When a backhoe's arm reaches the end of its swing, a rubber buffer stops it. This part holds the buffer at the right distance from the mainframe. Positions are from the swing axis and the ground.

- The mainframe's front edge is a flat steel face 125 mm from the axis, from 321 to 356 mm high.
- The arm's flank must come to rest 43 mm from the axis, parallel to that face.
- The buffer is 54 mm long, with a 63 mm base and an M10 stud 20 mm long. Its centre is 350 mm high and 165 mm to the side.
- The buffer passes on up to 25 kN, straight along its axis.
- It must be replaceable from the front.
- Mud and rain. Two per machine, 800 a year.

The length follows from the stop: 125 − 43 − 54 = 28 mm. What remains is a short strut that carries 25 kN in compression and takes a stud.

I saw it from 65 mm round S355 bar, which welds straight to the mainframe's edge and needs no fixture beyond a locating stop. The diameter follows the buffer's 63 mm base. With 2 mm chamfers the flat is 61 mm across, so only the base's outer millimetre is unsupported, and the pressure is about 9 MPa.

An M10 hole runs right through the middle. The stud uses 20 of its 28 mm, so it can't bottom before the rubber seats, and a through hole is simpler to tap than a blind one.

CAD program (CadQuery, mm):

```python
"""Buffer post. The origin is the middle of the face that is welded to the mainframe, and z points along the post to the buffer."""

import cadquery as cq

front_x = -130
floor_front = front_x + 5
buffer_len = 54
buffer_post_d = 65
frame_in = 33
frame_t = 10
frame_out = frame_in + frame_t
buffer_post_len = -floor_front - frame_out - buffer_len


result = (
    cq.Workplane("XY")
    .circle(buffer_post_d / 2)
    .extrude(buffer_post_len)
    .edges("%CIRCLE")
    .chamfer(2)
    .faces(">Z")
    .workplane(origin=(0, 0, 0))
    .hole(10)
)
```
